- Two of these hold a steel deck over the belt in a robot's base.
- Datum: the base flange's upper face, on the post's axis.
- Below: an M5 thread, with a Ø8 seat 2.8 mm deep round its mouth.
- Above: the deck's underside at 31 mm. The deck is 3 mm thick, with a reamed Ø8 hole. One M5 screw from above, with a flanged head of Ø11.8, clamps deck and post to the flange.
- The deck centres a fixed Ø28 cable tube in a turning bore of Ø29, so it may not wander by as much as 0.5 mm.
- Room: the box's wall is 9.5 mm from the axis on one side, and the belt's wheel 23 mm on the other.
- Load: the screw's clamping, and the weight of deck and cables.
- 1,000 a year, indoors, out of sight.

Only 0.5 mm separates the cable tube from the bore that turns round it. An M5 screw in a 5.5 mm hole can shift by 0.25 mm at each joint, so I do not let the screws locate the deck.

The post has a spigot at each end, Ø7.97 in the Ø8 seats, which holds the play to a few hundredths. Each spigot is 2.5 mm long. It stops short of the bottom of the flange's seat and of the deck's top, so the shoulders carry the clamping and the screw's head bears on the deck.

Between the shoulders the body is Ø12 x 31 mm, which clears the box's wall by 3.5 mm. It is turned from 6061 bar and bored 5.5 right through. Both ends are alike, so it cannot be fitted upside down.

CAD program (FreeCAD, mm):

```python
"""Deck post."""

import FreeCAD as App
import Part
from FreeCAD import Vector

FIT = 0.03
POST_D, POST_SPIGOT, POST_SPIGOT_H, DECK_POST_H = 12, 8, 2.5, 31  # a spigot at each end locates the post in the flange and the deck on the post
CLEAR = {3: 3.4, 4: 4.5, 5: 5.5, 6: 6.6, 8: 9}


def chamfered(corners):
    """An outline of (r, z) corners; a third number chamfers that corner."""
    out = []
    for k, (r, z, *cut) in enumerate(corners):
        here = Vector(r, 0, z)
        if cut:
            for step in (-1, 1):
                next_r, next_z = corners[(k + step) % len(corners)][:2]
                way = Vector(next_r, 0, next_z) - here
                way.normalize()
                out.append(here + way * cut[0])
        else:
            out.append(here)
    return out


def half_section(corners):
    """The face that is revolved about z."""
    points = chamfered(corners)
    return Part.Face(Part.makePolygon(points + [points[0]]))


def turned(section):
    return half_section(section).revolve(Vector(0, 0, 0), Vector(0, 0, 1), 360)


def post_section(height):
    spigot, bore = (POST_SPIGOT - FIT) / 2, CLEAR[5] / 2
    return [(bore, -POST_SPIGOT_H), (spigot, -POST_SPIGOT_H, 0.3), (spigot, 0), (POST_D / 2, 0, 0.3), (POST_D / 2, height, 0.3), (spigot, height), (spigot, height + POST_SPIGOT_H, 0.3), (bore, height + POST_SPIGOT_H)]


result = turned(post_section(DECK_POST_H))
Part.show(result)
```
